A small blower motor hangs from a steel plate 1 mm thick, and this part holds its bearings and its stator. All depths run down from the plate's underside.

The plate has a 9.5 mm hole, opened at 90° to 10.5 mm on its top face. Nothing may stand above that face. Two 683 ball bearings (3 x 7 x 3 mm) sit at depths 0.3 to 3.3 and 4.1 to 7.1. They go in from opposite ends and must line up. The stator, bore 9.05 mm, has its upper face at depth 3.0. A circuit board with an 11.8 mm hole lies between the plate and the stator.

The rotor weighs 32 g and turns at 8,600 rpm. Its preload is 1.9 N, and its residual unbalance adds about 0.2 N. Expect 80 °C, and five years without attention. Annual need: 20,000.

Alignment decides the process: both bearing seats are turned in one chucking, in C260 brass, which is also soft enough to stake. The seats are 6.995 mm, a light push for the 7 mm rings that leaves the bearings their play. A land of 6 mm bore, 0.8 mm wide, separates them and takes the preload. Lead-ins of 0.2 mm start the rings square.

Outside, the tube is 9 mm for the stator. Above it a flange of 11.5 mm, 3 mm deep, stops the stator at its depth, passes through the board's hole and bears on the plate.

A thin lip goes up through the plate and is flared into the countersink, flush with the top face. The program draws it after staking. A 10.5 mm flare can't pass the 9.5 mm hole, so the lip is turned straight, 9.45 mm outside and 1.25 mm high from the flange: 21.7 mm³ of brass for the 21.9 mm³ of the staked lip. A flat punch with a pilot in the lip's bore spreads it. Its bore is 8.2 mm and it ends above the upper seat, so staking works on metal outside the seat.

CAD program (CadQuery, mm):

```python
"""Bearing tube, as staked. z is the depth below the plate's underside, so the part stands upside down."""

import cadquery as cq

PLATE_T = 1
BEARING_OD = 7
BEARING_W = 3
BEARINGS = (0.3, 4.1)
TUBE_D, TUBE_FLANGE, TUBE_LAND, LEAD_IN = 9, 11.5, 6, 0.2
TUBE_BORE = BEARING_OD - 0.005  # K6, which leaves the bearings their play
TUBE_NECK, TUBE_FLARE, LIP_BORE = 9.5, 10.5, 8.2  # the staked lip stands outside the bearing's seat
STATOR_TOP = 3
TUBE_L = BEARINGS[1] + BEARING_W


def turned(*outline):
    """A round piece from the (diameter, z) corners of its section."""
    return (
        cq.Workplane("XZ")
        .polyline([(d / 2, z) for d, z in outline])
        .close()
        .revolve(360, (0, 0), (0, 1))
    )


def tube(*lip):
    """The bearing tube, with the outside corners of its lip given from the plate's underside up."""
    seat, mouth, land = TUBE_BORE, TUBE_BORE + 2 * LEAD_IN, (BEARINGS[0] + BEARING_W, BEARINGS[1])
    return turned(*lip, (LIP_BORE, lip[-1][1]), (LIP_BORE, BEARINGS[0] - LEAD_IN), (mouth, BEARINGS[0] - LEAD_IN), (seat, BEARINGS[0]),
                  (seat, land[0]), (TUBE_LAND, land[0]), (TUBE_LAND, land[1]), (seat, land[1]), (seat, TUBE_L - LEAD_IN), (mouth, TUBE_L),
                  (TUBE_D, TUBE_L), (TUBE_D, STATOR_TOP), (TUBE_FLANGE, STATOR_TOP), (TUBE_FLANGE, 0))


result = tube((TUBE_NECK, 0), (TUBE_NECK, (TUBE_FLARE - TUBE_NECK) / 2 - PLATE_T), (TUBE_FLARE, -PLATE_T))
```
